A robot's wrist body tilts on this hollow stub, while a drive shaft for the tool axis turns inside it. From the body's seat outwards: the body has a Ø72 recess 7 mm deep with six M3 threads on a 64 mm circle, and the fork starts at 10; a lip seal for a Ø52 shaft runs from 10.5 to 18.5, a bearing of 50 mm bore from 19 to 26 whose inner ring must be held lengthways, and a belt pulley begins at 43. The inner shaft runs in two bearings, 15 x 28 x 7, at 3 to 10 and 30 to 37, whose outer rings slide in and must be kept from coming out; the load across the stub is 600 N, grease lies inside and welding dust outside, and the yearly need is 300.

Every seat is round and on one axis, and a seal lip rubs on one of them. So it is C45, turned, with the seats ground. Left soft, the Ø52 track would wear under the lip and the dust, so it must be induction hardened to 55 HRC before it is ground.

The foot is a Ø71.98 flange, 6 mm thick, that centres in the recess. M3 heads on it end at 9, just clear of the fork at 10. Then come the Ø52 seal track and the Ø50.02 bearing seat. The step between them stops the inner ring on one side, and a snap ring in a groove at 26 holds it on the other. The step is 0.99 mm high, and the ring's own rounded corner may take up to 0.8 mm. The 0.5 mm edge break of the other corners would leave 0.5 mm flat, 0.3 mm short of the ring's face. So this edge is broken by only 0.1 mm, which leaves 0.89 mm flat: even the largest corner leaves 0.09 mm to bear on, enough for a ring whose load runs across the stub. The seal goes on over a thin sleeve, so that the edge doesn't cut its lip. Beyond 32.5 the outside drops to Ø40, so bearing and seal pass freely over the end. It stops at 41, 2 mm short of the pulley.

Inside, a Ø28.01 bore lets both outer rings slide in. A Ø24.5 shoulder at 3 stops the first, and a circlip groove at 37 keeps the second. The wall is thinnest at that groove, (40 - 29.4)/2 = 5.3 mm.

The model, in FreeCAD:

```python
"""Trunnion. Its axis is z and it points to +z; the body's seat, from which the brief measures, is at z = 30."""

import math
import FreeCAD as App
import Part
from FreeCAD import Vector

CLEAR = {3: 3.4}
SLIP, TIGHT, PRESS = 0.02, 0.01, 0.02  # off a pilot; on a small bearing's ground journal (k5); onto a large one's (m5)
EDGE = 0.5  # lead-in and edge break


def polar(r, angle, centre=(0, 0)):
    return centre[0] + r * math.cos(math.radians(angle)), centre[1] + r * math.sin(math.radians(angle))


def ring(d, count, first=0, centre=(0, 0)):
    return [polar(d / 2, first + 360 * k / count, centre) for k in range(count)]


def hoop(inner, outer, z0, z1):
    base = Vector(0, 0, z0)
    return Part.makeCylinder(outer / 2, z1 - z0, base).cut(Part.makeCylinder(inner / 2, z1 - z0, base))


J5_UNIT_FLANGE = (95, 8)  # diameter, thickness
PULLEY = (30, 8, 48, 1.5, 11)  # hub's diameter and length, flanges' diameter and thickness, face
BELT_Z = PULLEY[1] + PULLEY[3] + PULLEY[4] / 2  # middle of the belt over the pulley's hub
J5_FLANGE_Z = 48  # the cap that holds the bearing and the seal seats on the fork here; its flange is as thick as the J5 unit's
TRUNNION_SEAT = 30
TRUNNION_D = 72
TRUNNION_SCREWS = ring(64, 6, 30)
CIRCLIP, SHAFT_CIRCLIP = (29.4, 1.2, 1.3), (48.8, 1.5, 1.6)  # DIN 472 28 and snap ring SW 50: groove, thickness, groove's width
SHAFT_BEARING, SHAFT_BEARINGS_Z = (15, 28, 7), (33, 60)  # 6902, sealed on both sides
WRIST_BELT_Z = 88
PULLEY_Z, CIRCLIP_Z = WRIST_BELT_Z - BELT_Z, SHAFT_BEARINGS_Z[1] + SHAFT_BEARING[2]
J5_BEARING, J5_SEAL = (50, 65, 7), (52, 68, 8)  # the seal shuts the fork's gap off from the bearing and the belt
FLANGE_BACK = J5_FLANGE_Z + J5_UNIT_FLANGE[1]
J5_BEARING_Z = FLANGE_BACK - J5_BEARING[2]
TRUNNION_GRIP, TRUNNION_END = 6, PULLEY_Z - 2
STEP_BREAK = 0.1  # on the edge that stops the bearing's inner ring

flange_r, flange_top = (TRUNNION_D - SLIP) / 2, TRUNNION_SEAT + TRUNNION_GRIP
seal_r = J5_SEAL[0] / 2
journal_r, journal_end = (J5_BEARING[0] + PRESS) / 2, FLANGE_BACK + 6.5
nose_r = 40 / 2
bore_r = 24.5 / 2
bearing_r = (SHAFT_BEARING[1] + TIGHT) / 2  # the outer rings slide in (G6)

outer = [
    (flange_r - EDGE, TRUNNION_SEAT),
    (flange_r, TRUNNION_SEAT + EDGE),
    (flange_r, flange_top - EDGE),
    (flange_r - EDGE, flange_top),
    (seal_r, flange_top),
    (seal_r, J5_BEARING_Z - STEP_BREAK),
    (seal_r - STEP_BREAK, J5_BEARING_Z),
    (journal_r, J5_BEARING_Z),
    (journal_r, journal_end - EDGE),
    (journal_r - EDGE, journal_end),
    (nose_r, journal_end),
    (nose_r, TRUNNION_END - EDGE),
    (nose_r - EDGE, TRUNNION_END),
]
inner = [
    (bore_r + EDGE, TRUNNION_SEAT),
    (bore_r, TRUNNION_SEAT + EDGE),
    (bore_r, SHAFT_BEARINGS_Z[0] - EDGE),
    (bore_r + EDGE, SHAFT_BEARINGS_Z[0]),
    (bearing_r, SHAFT_BEARINGS_Z[0]),
    (bearing_r, TRUNNION_END - EDGE),
    (bearing_r + EDGE, TRUNNION_END),
]
points = [Vector(r, 0, z) for r, z in [*outer, *inner[::-1]]]
half_section = Part.Face(Part.makePolygon([*points, points[0]]))

trunnion = half_section.revolve(Vector(0, 0, 0), Vector(0, 0, 1), 360)
trunnion = trunnion.cut(hoop(SHAFT_BEARING[1] - 1, CIRCLIP[0], CIRCLIP_Z, CIRCLIP_Z + CIRCLIP[2]))
trunnion = trunnion.cut(hoop(SHAFT_CIRCLIP[0], J5_SEAL[0], FLANGE_BACK, FLANGE_BACK + SHAFT_CIRCLIP[2]))
for x, y in TRUNNION_SCREWS:
    trunnion = trunnion.cut(Part.makeCylinder(CLEAR[3] / 2, TRUNNION_GRIP + 1, Vector(x, y, TRUNNION_SEAT - 0.5)))

result = trunnion.removeSplitter()
Part.show(result)
```
